Two horizontal fine-feed slides cross at right angles, and this piece is the lower one's fixed core, around which its stage travels. From the piston's axis and the core's front end: the piston's M6.5 x 0.5 thread, 4 mm long, pulls or pushes with up to 25 N inside a 9 mm bore and slot, whose wall ends 9.3 mm away. Two bonded rails, 25 x 3.4 x 1.6 mm, sit back to back 7.1 mm apart, 12.3 mm from the axis. The crossing slider is 11 mm wide, centred 6.25 mm from the front end; its contact face is 15.7 mm from the axis, and one M3 screw comes 5.9 mm out of it. The two must stay square within half a degree. End caps are held by an M1.6 screw at each end, 12.8 mm from the axis. The stage and its tools weigh under 2 N; 300 cores a year.

Squareness decides the shape. One screw alone would let the two sliders turn on each other, so I cut a lap 0.3 mm deep and 11.04 mm wide across the face. The other slider drops in with 0.04 mm of play, which over its 11 mm width allows 0.2°.

The M3 thread goes right through the 6.1 mm left under the lap, so the screw's 5.9 mm are all used and its end stays just below the surface.

It is milled from aluminium 6061. The body is 25 x 11 mm, with a 3.44 mm groove in each flank for a rail and its bonding compound. A lug, 4 mm thick and 8.4 mm wide, reaches down to the piston's axis; its round end follows the 9 mm bore with 0.3 mm of clearance. At 25 N the lug's root sees about 12 MPa.

The model, in FreeCAD:

```python
"""Y slider, drawn upside down, its lug upward: the piston's axis runs along x at y = 0, z = 5, and the front end is at x = 8.25."""

import math

import FreeCAD as App
import Part
from FreeCAD import Vector

COARSE = {1.6: 0.35, 2: 0.4, 2.5: 0.45, 3: 0.5, 4: 0.7, 5: 0.8}
DRILL_POINT = 140
RIGHT = Vector(1, 0, 0)
LEFT = Vector(-1, 0, 0)
AXIS_Z = 5
BALL_Y = 5.85
BALL_Z = -7.3
RAIL_T = 1.6
RAIL_H = 3.4
RAIL_GAP = 1.4
RAIL_PLAY = 0.04
SLIDER_X0 = 8.25
SLIDER_L = 25
SLIDER_W = 11
SLIDER_TOP = -4.6
SLIDER_FACE = -11
LAP_DEPTH = 0.3
LAP_PLAY = 0.04
LAP_SCREW = 3
LUG_L = 4
LUG_W = 8.4
LUG_R = 1.5
PISTON_THREAD = 6.5
CAP_T = 1.5
SMALL = 1.6
SHORT_L = 4
CAP_SCREW_Z = -7.8
SLIDER_X1 = SLIDER_X0 + SLIDER_L
RAIL_REACH = RAIL_GAP / 2 + RAIL_T  # from the balls' centres to a rail's back
CROSS_Y = 14.5


def cone_height(d, angle):
    return d / 2 / math.tan(math.radians(angle / 2))


def tapped(at, out, d, grip):
    """A blind thread for a screw that enters by grip."""
    pitch = COARSE[d]
    depth = round(grip + 1.6 * pitch, 2)
    pilot = round(d - pitch, 2)
    pilot_depth = depth + 1.6 * pitch
    thread = Part.makeCylinder(d / 2, depth, at, -out)
    drilled = Part.makeCylinder(pilot / 2, pilot_depth - depth, at - out * depth, -out)
    point = Part.makeCone(pilot / 2, 0, cone_height(pilot, DRILL_POINT), at - out * pilot_depth, -out)
    return thread.fuse(drilled).fuse(point)


def block(xs, ys, zs):
    """A box between two x, two y and two z."""
    return Part.makeBox(*(abs(b - a) for a, b in (xs, ys, zs)), Vector(min(xs), min(ys), min(zs)))


def both(width):
    return (-width / 2, width / 2)


GROOVE_Z = (BALL_Z - (RAIL_H + RAIL_PLAY) / 2, BALL_Z + (RAIL_H + RAIL_PLAY) / 2)
LAP_Z = SLIDER_FACE + LAP_DEPTH
SLIDER_BORES = [Part.makeCylinder(PISTON_THREAD / 2, LUG_L, Vector(SLIDER_X0, 0, AXIS_Z), RIGHT),
                *[tapped(Vector(x, 0, CAP_SCREW_Z), out, SMALL, SHORT_L - CAP_T) for x, out in ((SLIDER_X0, LEFT), (SLIDER_X1, RIGHT))]]
Y_SLIDER_BORES = [Part.makeCylinder(LAP_SCREW / 2, SLIDER_TOP - LAP_Z, Vector(CROSS_Y, 0, LAP_Z))]

lug_x = (SLIDER_X0, SLIDER_X0 + LUG_L)
lug = block(lug_x, both(LUG_W), (SLIDER_TOP, AXIS_Z + LUG_W / 2))
lug = lug.makeFillet(LUG_R, [e for e in lug.Edges if e.BoundBox.ZLength > LUG_W])

# the lug's round top
top = block(lug_x, both(SLIDER_W), (AXIS_Z, AXIS_Z + LUG_W))
top = top.cut(Part.makeCylinder(LUG_W / 2, LUG_L, Vector(SLIDER_X0, 0, AXIS_Z), RIGHT))
lug = lug.cut(top)

slider = block((SLIDER_X0, SLIDER_X1), both(SLIDER_W), (SLIDER_FACE, SLIDER_TOP))
slider = slider.fuse(lug).removeSplitter()
for side in (1, -1):
    slider = slider.cut(block((SLIDER_X0, SLIDER_X1), (side * (BALL_Y - RAIL_REACH), side * SLIDER_W), GROOVE_Z))
slider = slider.cut(block([CROSS_Y + x for x in both(SLIDER_W + LAP_PLAY)], both(SLIDER_W), (SLIDER_FACE, LAP_Z)))
for bore in SLIDER_BORES + Y_SLIDER_BORES:
    slider = slider.cut(bore)

result = slider.removeSplitter()
Part.show(result)
```
